Design the strip that touches obstacles first on a 14 kg robotic mower, which normally slows to 0.15 m/s before contact but may hit at 0.47 m/s. It mounts on a sprung beam that moves back 6 mm: the beam's flat front is 183 mm ahead of the drive axle, 322 mm wide and 26 mm high, centred 86 mm above ground, with 4.6 mm holes 152 mm each side of the middle. Guide bosses 15 mm across stand on that front 76 mm each side of the middle, and their fixed screws reach 8 mm ahead of it, or 14 mm when the beam is pushed in. The fixed nose overhangs it from 112 mm above ground and reaches 214 mm ahead of the axle in the middle, 193 mm at 157 mm off centre and 150 mm at 219 mm; the wheels reach 113 mm ahead, the mower may be 500 mm wide, and 20,000 strips a year will live in wet grass and sun.

The strip must lead the nose by more than its 6 mm of travel, so its face lies 222 mm ahead of the axle, about 8 mm in front. It bows gently, turns the corners and runs back along the sides. Its ends stop 131 mm ahead of the axle, still 12 mm clear of the wheels when pushed in.

PP bends under a full-speed knock where a stiffer plastic might crack. It must be a black, UV-stabilised grade, since plain PP turns brittle in the sun. It is injection moulded as a channel open to the rear, with a 4 mm face, and drawn toward the nose; the section grows toward the ends to give draft.

Four posts reach back to the beam. The outer pair takes the screws. The inner pair, 40 mm off centre, only bears on the beam and carries knocks in the middle. Three grooves 2 mm deep run along the face and leave 2 mm behind them. Eleven small pegs below comb the grass, down to 59 mm above ground.

CAD program (CadQuery, mm):

```python
"""Bumper."""

import math
import cadquery as cq

NYLON_WALL = 3
BOSS, PILOT, CLEAR = 8.4, 3.3, 4.6  # for 4.2 thread-forming screws
NOSE_Y, BUMPER_CORNER, BUMPER_RETURN = -222, ((198, -192.5), (222, -163)), 30  # the face leads the fixed nose by more than its travel
BUMPER_Z, BUMPER_DEPTH, GROOVES, GROOVE_END_Y = 86, 19, (90, 82, 74), -163
PEGS_X, PEG_BACK = range(-180, 181, 36), 15
BUMPER_POST_X = 40
BUMPER_FIX_X = 152
CARRIER_Y = -180


def both(half):
    """The points and their mirror images across the middle."""
    return [*half, *[(-c[0], *c[1:]) for c in half[::-1] if c[0]]]


def post(x, d, root, tip, draft=0.6):
    """A round post along y, d across at its tip and thicker toward its root; a core pin has the same shape."""
    root_radius = d / 2 + abs(tip - root) * math.tan(math.radians(draft))
    return (
        cq.Workplane("XY", origin=(x, 0, BUMPER_Z))
        .polyline([(0, root), (root_radius, root), (d / 2, tip), (0, tip)])
        .close()
        .revolve(360, (0, 0, 0), (0, 1, 0))
    )


def cored(x, d, mouth, floor, at=4):
    """A moulded hole with the least draft, d across at that depth."""
    return post(x, d - 2 * (abs(floor - mouth) - at) * math.tan(math.radians(0.6)), mouth, floor)


def bumper_path():
    """The left half of the face: a flat bow, the corner, and a straight return."""
    bow = cq.Edge.makeTangentArc(cq.Vector(0, NOSE_Y), cq.Vector(1, 0), cq.Vector(*BUMPER_CORNER[0]))
    corner = cq.Edge.makeTangentArc(bow.positionAt(1), bow.tangentAt(1), cq.Vector(*BUMPER_CORNER[1]))
    start = corner.positionAt(1)
    return bow, corner, cq.Edge.makeLine(start, start + corner.tangentAt(1) * BUMPER_RETURN)


def loft_sides(rings):
    """The faces of a loft through the rings, without its two ends."""
    ends = [cq.Face.makeFromWires(r).Center() for r in (rings[0], rings[-1])]
    faces = cq.Solid.makeLoft(rings).Faces()
    return [f for f in faces if all((f.Center() - end).Length > 0.01 for end in ends)]


def bumper_loft(section):
    """The section (depth behind the face, z) led round the nose. It grows toward the ends, which gives it draft."""
    def ring(spot, along):
        flare = 1 + 0.0009 * (spot.y - NOSE_Y)
        inward = cq.Vector(-along.y, along.x)
        return cq.Wire.makePolygon(
            [spot + inward * depth + cq.Vector(0, 0, BUMPER_Z + (z - BUMPER_Z) * flare) for depth, z in section],
            close=True,
        )

    def right(rings):
        return [r.mirror("YZ") for r in rings]

    bow, corner, end = (
        [ring(edge.positionAt(k / count), edge.tangentAt(k / count)) for k in range(count + 1)]
        for edge, count in zip(bumper_path(), (4, 6, 1))
    )
    lengths = [right(end), right(corner), right(bow[:0:-1]) + bow, corner, end]
    faces = [f for rings in lengths for f in loft_sides(rings)]
    faces += [cq.Face.makeFromWires(end[-1]), cq.Face.makeFromWires(right(end)[-1])]
    return cq.Workplane(obj=cq.Solid.makeSolid(cq.Shell.makeShell(faces)).fix())


def bumper_face_y(x):
    radius = bumper_path()[0].radius()
    return NOSE_Y + radius - math.sqrt(radius**2 - x**2)


back = BUMPER_DEPTH
bumper = bumper_loft([(back, 107), (4, 106), (0, 96), (0, 68), (3, 65), (back, 64.3), (back, 67), (4, 68.5), (4, 95), (6.5, 103), (back, 104.3)])

ahead = cq.Workplane("XY").box(600, 100, 200, centered=(True, True, False)).translate((0, GROOVE_END_Y - 50, 0))
for z in GROOVES:
    groove = bumper_loft([(-1, z + 2.8), (-1, z - 2.8), (2, z - 1.2), (2, z + 1.2)])
    bumper = bumper.cut(groove.intersect(ahead))

for x in PEGS_X:  # pegs that comb the grass
    length = PEG_BACK - 8
    peg = (
        cq.Workplane("XZ", origin=(x, bumper_face_y(x) + PEG_BACK, 0))
        .polyline(both([(1.1, 59), (1.6, 65.5)]))
        .close()
        .extrude(length, taper=math.degrees(math.atan(0.2 / length)))
    )
    bumper = bumper.union(peg)

for x, hole in both([(BUMPER_FIX_X, PILOT), (BUMPER_POST_X, CLEAR)]):  # posts that bear on the beam
    y = bumper_face_y(x)
    bumper = bumper.union(post(x, BOSS, y + 4 - abs(x) / 200 - 0.6, CARRIER_Y - NYLON_WALL))
    bumper = bumper.cut(cored(x, hole, CARRIER_Y - NYLON_WALL, y + 4.6))

result = bumper
```
